At the shoulder end of a robot's cast arm an opening 233 mm across gives access to the gearbox screws and is shut by a steel disc of 284 mm. The part wanted seals disc to casting, to IP54, on a machined face 285 mm across, where six equally spaced M5 screws on a 262 mm circle draw the disc down to a gap of 2 mm. Socket wrenches go in and out of the opening at service, and 300 pieces a year are needed.

The screws run through the sealing land, so the ring has to be wide enough to seal on both sides of them. It measures 284 mm outside, like the disc, and 238 inside, a land of 23 mm. That leaves 9 mm of foam inside each 5.5 mm hole and 8 mm outside.

The bore stands 2 mm back from the edge of the opening, so a wrench doesn't tear foam that hangs over it. The material is closed-cell foam sheet, 3 mm thick, squeezed by a third when the screws are down. It is laser-cut in one piece, without a joint that could leak.

The model, in FreeCAD:

```python
"""Hub gasket."""

import math
import FreeCAD as App
import Part
from FreeCAD import Vector

CLEAR = {3: 3.4, 4: 4.5, 5: 5.5, 6: 6.6, 8: 9, 10: 11, 12: 13.5, 16: 17.5, 20: 22}

GASKET_FREE = 3
HUB_OPENING = 236


def ring_of(diameter, count, d, start=0):
    angles = [math.radians(start + 360 * k / count) for k in range(count)]
    return [(diameter / 2 * math.cos(a), diameter / 2 * math.sin(a), d) for a in angles]


def gasket(diameter, holes, opening, thickness=GASKET_FREE):
    """The outline and screw holes of a cover, round an opening."""
    sheet = Part.makeCylinder(diameter / 2, thickness)
    rooms = [Part.makeCylinder(d / 2, thickness + 2, Vector(x, y, -1)) for x, y, d in [(0, 0, opening), *holes]]
    return sheet.cut(rooms)


result = gasket(HUB_OPENING + 48, ring_of(HUB_OPENING + 26, 6, CLEAR[5]), HUB_OPENING + 2)
Part.show(result)
```
